Sixteen places on a vehicle, eight on its steel frame and eight on its lifting carriage, need a firm M6 thread that stands off a flat plate or beam. One part should serve them all.

- Four hold the end covers. The screw runs along the plate, 21.8 mm above it where it enters the part, and dips inward by 1.1°. A 3 mm cover fitting is clamped against the part by a screw 12 mm long.
- Two hold jack screws that tension a chain. Here the axis lies only 12 mm from the plate. One jack may have to take 1.0 kN along its axis.
- Two hold a 22 kg battery's ears, 3 mm thick, also with 12 mm screws. The axis lies 21.6 mm from an upright wall, and the two stand 42 mm apart.
- Eight, on the carriage, hold grease nipples. The axis lies 21.6 mm from a steel beam's upright side. The nipple's thread enters 5.5 mm from one face, and that of its grease line's fitting 3.5 mm from the other.
- Dry indoor use.
- 1920 a year.

Two different heights from one part: a block with its thread off-centre can stand on its foot or lie on its side. The hole is 21.6 mm from the foot and 12 mm from either side of a 24 mm width. On its foot it suits the covers, the battery and the grease nipples, and the covers' 21.8 mm leaves 0.2 mm for the tilt, which the weld fills. On its side it suits the jacks. Two side by side at 42 mm leave 18 mm between them.

It is laser-cut from 9.53 mm S235, welded on, then tapped, so that the weld's heat cannot spoil the thread. The clamped screws enter 9 mm, one and a half diameters. A nipple and its fitting take 9 mm together, and so do not meet.

The jack's 1.0 kN acts 12 mm above the plate: 12 Nm. As the top corners are rounded to R6, the part rests on 28 mm of its side; at 9.53 mm thick that gives 424 mm³, or 28 MPa.

The part in CadQuery (millimetres):

```python
"""Lug. The origin lies on the thread's axis, in the face that the screw enters; the foot is at y = -21.6, and the thickness runs toward -z."""

import cadquery as cq

THICK = 9.53
LUG_W = 24
LUG_H = 34
LUG_HOLE = 21.6


def make_lug():
    return (
        cq.Workplane("XY")
        .center(0, LUG_H / 2 - LUG_HOLE)
        .rect(LUG_W, LUG_H)
        .extrude(-THICK)
        .edges("|Z and >Y")
        .fillet(6)
        .cut(cq.Workplane("XY").circle(3).extrude(-THICK))
    )


result = make_lug()
```
